Please design the holder for the battery and adapter board inside a forearm prosthesis. It must let a fitter change the pack without tools.

The datum is the flat nose that it stands on, and the socket's axis, which is square to that nose. The pack is lithium-polymer, 12.5 × 30 × 68 mm, weighs 57 g and stands upright, its centre 7.7 mm off the axis toward the back of the arm. The nose has two pilot holes for 2.2 mm screws, 4 mm off the axis on the same side and 12 mm apart. They can only be driven from above.

The board stands upright on the palm side, its near face 5.5 mm beyond the axis. Its holes lie 25.5 mm up, 13 mm to the thumb side, and 43.5 mm up, 13 mm to the other.

The socket's bore has a radius of 22.4 mm at 67 mm up and 21.7 mm at 76 mm, and is wider below. Cables cross at 76.5 mm; others hang down on the pack's side, 17.5 mm off the axis. 300 a year.

The pack has to slide in from above and stay put, so the cradle is an open box with a catch. It is printed in PA12, lying down, so that the layers run along the catch instead of across it.

The walls are 1.5 mm thick with 0.25 mm of room round the pack, and 1.1 mm more on the catch's side. That makes the box 17.1 × 33.5 mm. With 4.8 mm corners on that side it reaches 21.7 mm from the socket's axis, inside the 22.4 mm bore. In these two corners the wall thins to 0.96 mm.

Two slits in the upper half of one wide wall free a tongue 8 mm wide. Its barb reaches 2.15 mm inward, at least 0.55 mm of it over the pack's top, and a finger bends it back. About 35 mm of free length keeps the strain near 0.4%.

The extra 1.1 mm is for an old pack. A lithium-polymer pack can swell by a tenth of its thickness, 1.25 mm, and would jam in 0.5 mm. Here it has 1.6 mm, which leaves 1.3 mm even if the print comes out 0.3 mm tight; a new pack has this room as play. Corners of 3.5 mm on the tongue's wall would reach 22.3 mm, almost to the bore. The wall stays 0.7 mm clear of the hanging cables, and the tongue's top is rounded on the outside, where they turn to cross.

The barb leaves the pack 0.6 mm of its length to spare. Printed PA12 can stray by 0.3 mm, so with only 0.1 mm the catch might not close. The tongue ends 0.4 mm under the crossing cables and can't grow taller, so the floor is kept low to make this room.

The floor is 5 mm thick and counterbored, so the screw heads lie below the pack. Two posts, 5 mm across, stand out from the opposite wall to carry the board, with 1.7 mm pilots for thread-forming screws.

CAD program (build123d, mm):

```python
"""Battery cradle. Stands on the flat nose of the socket's liner; a sprung tongue keeps the pack in.

The origin lies on the nose under the pack's middle, 7.7 mm from the socket's axis; x runs toward the back of the arm, -y toward the thumb side, z up.
LINER_NOSE and ADAPTER_AT are measured from the wrist, on the socket's axis.
"""

import math
from build123d import *

PILOT_D, PILOT_DEPTH = 1.7, 5.8  # for 2.2 x 6.5 thread-forming screws
LINER_NOSE = -140
BATTERY_SIZE, BATTERY_X = (12.5, 30, 68), 7.7
CRADLE_WALL, CRADLE_BASE, CRADLE_FOOT, CRADLE_BARB = 1.5, 5, 2, 2.15
CRADLE_SWELL, CRADLE_PLAY = 1.1, 0.6  # more room on the tongue's side, for a pack that has swollen; and room under the barb
CRADLE_SCREWS = ((-3.7, -6), (-3.7, 6))
ADAPTER_AT = (-5.5, -98)
ADAPTER_HOLES = ((-16.5, -13), (1.5, 13))
TO_PALM = Rot(0, -90, 0)
ADAPTER = Pos(ADAPTER_AT[0], 0, ADAPTER_AT[1]) * TO_PALM
ON_BASE = (Align.CENTER, Align.CENTER, Align.MIN)
HANGING = (Align.CENTER, Align.CENTER, Align.MAX)


def belt(*wheels):
    """The face inside a belt that runs anticlockwise round wheels (x, y, radius); it passes inside those of negative radius."""
    runs = []
    for (x0, y0, r0), (x1, y1, r1) in zip(wheels, wheels[1:] + wheels[:1]):
        way = math.atan2(y1 - y0, x1 - x0) - math.asin((r1 - r0) / math.hypot(x1 - x0, y1 - y0))
        out = Vector(math.sin(way), -math.cos(way))
        runs.append((Vector(x0, y0) + out * r0, Vector(x1, y1) + out * r1))
    edges = []
    for (start, end), (onward, _), wheel in zip(runs, runs[1:] + runs[:1], wheels[1:] + wheels[:1]):
        edges.append(Edge.make_line(start, end))
        if wheel[2]:
            edges.append(Edge.make_tangent_arc(end, end - start, onward))
    return Face(Wire(edges))


def outline(*corners):
    """The face inside an anticlockwise polygon of corners (x, y) or (x, y, radius)."""
    wheels = []
    for a, b, c in zip(corners[-1:] + corners[:-1], corners, corners[1:] + corners[:1]):
        here, radius = Vector(*b[:2]), b[2] if len(b) > 2 else 0
        back, on = (Vector(*a[:2]) - here).normalized(), (Vector(*c[:2]) - here).normalized()
        centre = here + (back + on) * (radius / on.cross(back).length)
        wheels.append((centre.X, centre.Y, math.copysign(radius, on.cross(back).Z)))
    return belt(*wheels)


def prism(face, plane, start, end):
    """A face laid on a plane and drawn out along its normal."""
    return Solid.extrude(plane.offset(start) * face, plane.z_dir * (end - start))


thick, wide, long = BATTERY_SIZE
wall, half = thick / 2 + 0.25, wide / 2 + 0.25 + CRADLE_WALL
sprung = wall + CRADLE_SWELL  # inside of the tongue's wall
near, far = -wall - CRADLE_WALL, sprung + CRADLE_WALL
with BuildPart() as cradle:
    with BuildSketch():  # the larger corners clear the socket's bore
        add(outline((near, -half, 3.5), (far, -half, 4.8), (far, half, 4.8), (near, half, 3.5)))
    extrude(amount=CRADLE_BASE + long - 6)
    with BuildSketch(Plane.XY.offset(CRADLE_BASE)):
        with Locations((CRADLE_SWELL / 2, 0)):
            RectangleRounded(2 * wall + CRADLE_SWELL, wide + 0.5, 2)
    extrude(amount=long, mode=Mode.SUBTRACT)
    with Locations(*((sprung, y, CRADLE_BASE + long / 2) for y in (-4.5, 4.5))):
        Box(6, 1, long, align=ON_BASE, mode=Mode.SUBTRACT)
    top = CRADLE_BASE + long + CRADLE_PLAY
    # Rounded at the top, where the cables turn
    tongue = outline((sprung, top - 8), (far, top - 8), (far, top + 2.5, 1), (sprung + 0.3, top + 2.5), (sprung - CRADLE_BARB, top), (sprung, top))
    add(prism(tongue, Plane.XZ, -4, 4))
    with Locations(*((*p, CRADLE_BASE) for p in CRADLE_SCREWS)):
        CounterBoreHole(1.2, 2.3, CRADLE_BASE - CRADLE_FOOT, CRADLE_BASE)
    with Locations(*(Pos(-BATTERY_X, 0, -LINER_NOSE) * ADAPTER * Pos(*hole) for hole in ADAPTER_HOLES)):
        Cylinder(2.5, BATTERY_X - ADAPTER_AT[0] - wall - 0.2, align=HANGING)
        Cylinder(PILOT_D / 2, PILOT_DEPTH, align=HANGING, mode=Mode.SUBTRACT)

result = cradle.part
```
